Inside a lying oil separator, helium flows outward through a sleeve of glass fibre. Your part closes the far end of that sleeve. Any gas that slips past the end carries its oil along, and oil that reached the cryopump would freeze there.

The fibre has a 44 mm bore and is 108 mm across. It comes about 211 mm long and has to be held at 190 mm, pressed against a fixed plate at its other end. A perforated stainless tube, 111 mm outside with a 1.5 mm wall, surrounds it. This tube is 190 mm long, is held at the fixed plate, and carries your part at its free end.

All of it lies in a vessel of 143 mm bore. The cleaned gas, 0.53 l/s, must pass your part's edge to reach the outlet. The vessel is welded shut afterwards. We build 400 a year, with one of these in each.

The disc has no hole at all. Gas in the sleeve's bore then has only one way out, through the fibre.

It is drawn up against the end of the perforated tube and welded there. The tube's length of 190 mm thus sets how far the fibre is squeezed, and the squeezed fibre lies tight against the disc, so no gas creeps past its end.

Its diameter is 116 mm, 2.5 mm more than the tube all round. This ledge gives the weld a corner to sit in. Between disc and vessel a ring 13.5 mm wide stays open, or π/4 × (143² − 116²) = 5,490 mm². The gas passes it at 0.1 m/s, too slowly to pick up much of the oil lying below.

The disc is cut by laser from 2 mm sheet. 304 stainless welds to the tube and stays clean in a vessel that can't be opened.

The part in OpenSCAD (millimetres):

```openscad
// Separator end disc.

$fn = 180;

DISC_T = 2;
PACKING_D = 108;

cylinder(d = PACKING_D + 8, h = DISC_T);
```
